- Purpose: the pivot on which a folding rotor blade swings under a small motor. Eight per toy quadcopter, so 480,000 a year.
- Datum: the lower face of the motor's aluminium cap, on the pivot's axis.
- Cap: 2.3 mm thick, tapped M2 x 0.4, with a relief 2.1 across and 0.5 deep at the lower face. Nothing may stick out above the cap, where the windings are.
- Blade root: 5.4 mm high with a 3.2 mm bore. A recess in its underside is 4.2 across and 1.2 deep.
- The blade must stay free with the screw fully tight, with 0.3 mm of end play.
- At full speed the blade pulls 28 N sideways, 3.9 mm below the datum.
- Owners replace blades with one small key.

Tightening must not clamp the blade, so a shoulder seats on the cap. It is 3 mm across and 4.5 mm long: the root's 4.2 mm under its recess, plus 0.3 mm of play. The 4 x 1.2 mm head sits in the recess, and the M2 thread is 2.3 mm long, so its tip ends level with the cap's inner face.

The blade's pull bends the joint by 28 × 3.9 = 109 N mm. The shoulder's seat is a ring from 2.1 to 3 mm, with a modulus of 2.0 mm³, so bending alone gives 54 MPa. Over its 3.6 mm², a clamping force of about 195 N keeps the seat shut, with 108 MPa at its most loaded edge.

Nothing keeps that force. Only the 0.5 mm of screw in the relief stretches freely, by well under 1 µm at 195 N, so slight settling of the faces frees the screw, and with a bare thread it could unwind and throw a blade. The thread therefore has a nylon patch where it engages the cap, from 0.5 to 1.9 mm above the datum; the last turn at the tip stays bare, so that the screw starts easily. Spare blades come with new screws, as a patch grips less each time it is used. The patch stops the unwinding, but does not keep the force. If the seat opens, the thread's 1.5 mm core may have to bear the whole bend where it enters the cap's thread, 0.5 mm above the datum: 28 × 4.4 = 123 N mm on a modulus of 0.33 mm³, or about 370 MPa, against a yield of 640 MPa for class 8.8.

At 480,000 a year the screw is cold headed from 23MnB4, with its thread rolled, and hardened to class 8.8. The upsetting also forms the 1.5 mm hexagon socket, 0.9 mm deep. The nylon patch goes on last, as the heat of hardening would destroy it.

CAD program (build123d, mm):

```python
"""Blade screw. M2 shoulder screw with a hexagon socket; the face under its head is z = 0.
It is drawn head up, but fitted head down: the cap's lower face is then at z = -4.5.
A nylon patch, which is not drawn, locks the thread from z = -5 to z = -6.4."""

from build123d import *

CAP_TOP = 8.4
MOTOR_H = 10.7
ROOT_H = 5.4
ROOT_SINK = 1.2
END_PLAY = 0.3
SHOULDER_D = 3
BLADE_THREAD = (2, 0.4)
BLADE_HEAD = (4, 1.2)
BLADE_SOCKET = (1.5, 0.9)
SHOULDER_L, BLADE_THREAD_L = ROOT_H - ROOT_SINK + END_PLAY, MOTOR_H - CAP_TOP
BLADE_TIP, BLADE_THREAD_R = -SHOULDER_L - BLADE_THREAD_L, BLADE_THREAD[0] / 2
BLADE_SCREW_PROFILE = [(0, BLADE_TIP), (BLADE_THREAD_R - 0.25, BLADE_TIP), (BLADE_THREAD_R, BLADE_TIP + 0.3), (BLADE_THREAD_R, -SHOULDER_L), (SHOULDER_D / 2, -SHOULDER_L),
                       (SHOULDER_D / 2, 0), (BLADE_HEAD[0] / 2, 0), (BLADE_HEAD[0] / 2, BLADE_HEAD[1] - 0.3), (BLADE_HEAD[0] / 2 - 0.3, BLADE_HEAD[1]), (0, BLADE_HEAD[1])]

with BuildPart() as screw:
    with BuildSketch(Plane.XZ):
        Polygon(*BLADE_SCREW_PROFILE, align=None)
    revolve()
    with BuildSketch(Plane.XY.offset(BLADE_HEAD[1])):
        RegularPolygon(BLADE_SOCKET[0] / 2, 6, major_radius=False)
    extrude(amount=-BLADE_SOCKET[1], mode=Mode.SUBTRACT)

result = screw.part
```
